Two lip seals keep grease out of the robot's forearm. They run round a 25 mm drive tube that is too soft to be their track, so each needs a hard surface added to the tube. One design must serve both places.

Measured from the end that enters the seal first:
- The seal is DIN 3760, 30 x 52 x 7, and its lip touches between 10 and 12 mm.
- At one of the places this same end is also the shoulder for a ball bearing of 25 mm bore, whose inner ring is 32 mm outside.

The tube turns at up to 2,125 rpm in both directions. No key or screw may cut into it, and grease must not creep along it under your part. 600 a year.

A 30 mm seal at 2,125 rpm rubs at π × 0.03 × 2,125 / 60 = 3.3 m/s, so the track must be hard and smooth. I turn a ring from 420 stainless, harden it to 50 HRC and plunge-grind the track, which leaves no spiral to pump grease.

The ring is 18 mm long. Its full 30 mm diameter starts at 6 mm, so the lip at 10 to 12 runs well inside it. Before that the outside rises from 28.4 mm in a cone of 0.8 mm over 3 mm, about 15° a side, which opens the lip gently.

The bore is ground to 25.02 mm. That slides over the tube and leaves a thin gap for retaining compound, which both holds the ring and shuts the creep path.

The 28.4 mm nose is smaller than the bearing's 32 mm inner ring, so it touches only that ring.

CAD program (build123d, mm):

```python
"""Tube sleeve."""

import math
from typing import NamedTuple
from build123d import *

AXIS = (0, 0)
STOCK = 3
LEAD_IN = 0.5
LAND_CUTTER = (45, 4, 9)  # diameter, width and neck of the disc that cuts behind flanges
SLIP_FIT = 0.02
PLUG_THREAD = 13.16
PITCH = {3: 0.5, 4: 0.7, 5: 0.8, 6: 1, 8: 1.25, 10: 1.5, 12: 1.75, PLUG_THREAD: 1.337, 14: 2, 16: 2, 20: 2.5, 24: 3}
DRILL_POINT = 140


class Side(NamedTuple):
    """A way to look at a piece: points are (u, v), levels run along w, and sign says from which end."""
    u: tuple
    v: tuple
    w: tuple
    sign: int
    origin: tuple = (0, 0, 0)

    @property
    def out(self):
        return Vector(self.w) * self.sign

    @property
    def back(self):
        return self._replace(sign=-self.sign)

    def at(self, level, point=AXIS):
        return Vector(self.origin) + Vector(self.u) * point[0] + Vector(self.v) * point[1] + Vector(self.w) * level

    def sheet(self, level):
        return Plane(self.at(level), x_dir=self.u, z_dir=Vector(self.u).cross(Vector(self.v)))

    def place(self, level, point=AXIS, turn=0):
        return Plane(self.at(level, point), x_dir=self.u, z_dir=self.out).location * Rot(0, 0, turn)


TOP = Side((1, 0, 0), (0, 1, 0), (0, 0, 1), 1)


class Seat(NamedTuple):
    """A round recess from top down to floor, cut round a cast hole of diameter cored; lead is the width and angle of its chamfer."""
    side: Side
    centre: tuple
    d: float
    top: float
    floor: float
    cored: float = 0
    lead: tuple = (LEAD_IN, 45)


class Flat(NamedTuple):
    """A cast pad that is faced down to level; band is the width of its metal, if it is a rim, and walls the edges that metal stands beside."""
    side: Side
    outline: list
    level: float
    band: float = 0
    walls: tuple = ()


class Land(NamedTuple):
    """Bare seats for screws behind a flange: a disc comes in at level, as near to centre as radius, and runs along each arc (from, to)."""
    side: Side
    centre: tuple
    level: float
    radius: float
    arcs: list


class Round(NamedTuple):
    """A turned piece: outside and inside are steps of (diameter, from, to), with rising levels; a cone spans any gap between two steps."""
    side: Side
    outside: list
    inside: list = []


def polar(radius, angle, centre=AXIS):
    return centre[0] + radius * math.cos(math.radians(angle)), centre[1] + radius * math.sin(math.radians(angle))


def grown(outline, by):
    """The outline with each edge moved outward; by is one size, or one for each edge."""
    count = len(outline)
    by = by if isinstance(by, list) else [by] * count
    edges = list(zip(outline, outline[1:] + outline[:1]))
    way = math.copysign(1, sum(a[0] * b[1] - a[1] * b[0] for a, b in edges))
    normals = [(way * (b[1] - a[1]) / math.dist(a[:2], b[:2]), way * (a[0] - b[0]) / math.dist(a[:2], b[:2])) for a, b in edges]
    corners = []
    for k, (u, v, radius) in enumerate(outline):
        (a, b), (c, d), p, q = normals[k - 1], normals[k], by[k - 1], by[k]
        det = a * d - b * c
        change = max(p, q) * math.copysign(1, det * way)
        corners.append((u + (p * d - q * b) / det, v + (a * q - c * p) / det, max(radius + change, min(radius, 4))))
    return corners


TUBE_D = 25
TUBE_SEAL = (30, 52, 7)
TUBE_SLEEVE = Round(TOP, [(28.4, 0, 3), (TUBE_SEAL[0], 6, 18)], [(TUBE_D + SLIP_FIT, 0, 18)])  # a seal's hard track, bonded on; the front one is a bearing's shoulder too


def drawn(plane, outline):
    """The sketch of an outline on a plane."""
    turns = []
    for before, corner, after in zip(outline[-1:] + outline[:-1], outline, outline[1:] + outline[:1]):
        point, radius = Vector(corner[:2]), corner[2]
        back, on = (Vector(before[:2]) - point).normalized(), (Vector(after[:2]) - point).normalized()
        half = math.radians(back.get_angle(on)) / 2
        middle = point + (back + on).normalized() * (radius / math.sin(half) - radius) if radius else point
        turns.append((point + back * (radius / math.tan(half)), middle, point + on * (radius / math.tan(half))))
    with BuildSketch(plane) as sketch:
        with BuildLine():
            for turn, following in zip(turns, turns[1:] + turns[:1]):
                if (turn[0] - turn[2]).length > 1e-4:
                    ThreePointArc(*turn)
                if (turn[2] - following[0]).length > 1e-4:
                    Line(turn[2], following[0])
        make_face()
    return sketch.sketch


def edges_at(part, side, level):
    depth = side.at(level).dot(Vector(side.w))
    return [edge for edge in part.edges() if all(abs((edge @ t).dot(Vector(side.w)) - depth) < 1e-3 for t in (0, 0.5, 1))]


def slab(side, outline, start, end, edge=0, foot=0, draft=0):
    """An outline extruded from start to end, narrowing by draft, with its edges rounded at the end and at the foot."""
    with BuildPart() as part:
        if draft:
            loft([drawn(side.sheet(start), outline), drawn(side.sheet(end), grown(outline, -abs(end - start) * math.tan(math.radians(draft))))], ruled=True)
        else:
            extrude(drawn(side.sheet(start), outline), end - start, dir=side.w)
        for level, radius in ((end, edge), (start, foot)):
            if radius:
                fillet(edges_at(part, side, level), radius)
    return part.part


def revolved(side, profile, centre=AXIS):
    """A profile of (radius, level, rounding) turned about the side's axis through centre."""
    origin = side.at(0, centre)
    with BuildPart() as part:
        revolve(drawn(Plane(origin, x_dir=side.u, z_dir=Vector(side.u).cross(Vector(side.w))), profile), Axis(origin, side.w))
    return part.part


def contour(steps, way, lead=LEAD_IN):
    """(radius, level) along steps, with a lead-in on each edge that stands out; way is 1 outside and -1 inside."""
    points = []
    for k, (d, start, end) in enumerate(steps):
        r = d / 2
        if start == end:
            points.append((r, start))
            continue
        free = [j < 0 or j == len(steps) or (level in steps[j][1:] and way * (d - steps[j][0]) > 2 * lead) for j, level in ((k - 1, start), (k + 1, end))]
        points += [(r - way * lead, start), (r, start + lead)] if free[0] and lead else [(r, start)]
        points += [(r, end - lead), (r - way * lead, end)] if free[1] and lead else [(r, end)]
    return points


def bore_contour(piece):
    """The inside of a turned piece; a blind end has no lead-in."""
    points, (d, start, _), (last, _, end) = contour(piece.inside, -1), piece.inside[0], piece.inside[-1]
    if start > piece.outside[0][1]:
        points[:2] = [(d / 2, start)]
    if end < piece.outside[-1][2]:
        points[-2:] = [(last / 2, end)]
    return points


def filled(side, points, centre=AXIS):
    return revolved(side, [(r, level, 0) for r, level in [(0, points[0][1]), *points, (0, points[-1][1])]], centre)


def turn(piece):
    add(filled(piece.side, contour(piece.outside, 1)))
    if piece.inside:
        remove(filled(piece.side, bore_contour(piece)))


def remove(*shapes):
    add(list(shapes), mode=Mode.SUBTRACT)


def drilled(holes):
    """Diameter and full depth of the drill that opens these holes."""
    if holes.kind.startswith("tapped"):
        return round(holes.d - PITCH[holes.d], 1), holes.depth + (2 * PITCH[holes.d] if holes.kind == "tapped" else 0)
    return (round(holes.d - 0.3, 1), holes.depth + 0.5) if holes.kind == "reamed" else (holes.d, holes.depth)


def cutters(cut):
    """The room that a machined feature takes out."""
    side = cut.side
    if isinstance(cut, Flat):
        return [slab(side, grown(cut.outline, 0.6), cut.level, cut.level + side.sign * (STOCK + 0.5))]
    if isinstance(cut, Seat):
        r, width, slope = cut.d / 2, cut.lead[0], math.tan(math.radians(cut.lead[1]))
        return [filled(side, [(r, cut.floor), (r, cut.top - side.sign * width / slope), (r + width + 0.2 * slope, cut.top + side.sign * 0.2)], cut.centre)]
    if isinstance(cut, Land):
        d, width, _ = LAND_CUTTER
        with BuildPart() as part:
            with BuildSketch(side.sheet(cut.level)):
                for start, end in cut.arcs:
                    if start == end:
                        with Locations(polar(cut.radius + d / 2, start, cut.centre)):
                            Circle(d / 2)
                    elif end - start < 360:
                        SlotArc(Edge.make_three_point_arc(*(polar(cut.radius + d / 2, angle, cut.centre) for angle in (start, (start + end) / 2, end))), d)
                    else:
                        with Locations(cut.centre):
                            Circle(cut.radius + d)
                            Circle(cut.radius, mode=Mode.SUBTRACT)
            extrude(amount=width, dir=-side.out)
        return part.part.solids()
    profile = [(0, 0, 0), (cut.d / 2, 0, 0), (cut.d / 2, -cut.depth, 0)]
    d, depth = drilled(cut)
    if depth > cut.depth:
        profile += [(d / 2, -cut.depth, 0), (d / 2, -depth, 0), (0, -depth - d / 2 / math.tan(math.radians(DRILL_POINT / 2)), 0)]
    else:
        profile += [(0, -depth, 0)]
    hole = revolved(TOP, profile)
    return [side.place(cut.level, point) * hole for point in cut.points]


def machine(cuts):
    if cuts:
        remove(*(cutter for cut in cuts for cutter in cutters(cut)))


piece = TUBE_SLEEVE
cuts = ()

with BuildPart() as part:
    turn(piece)
    machine(cuts)

result = part.part
```
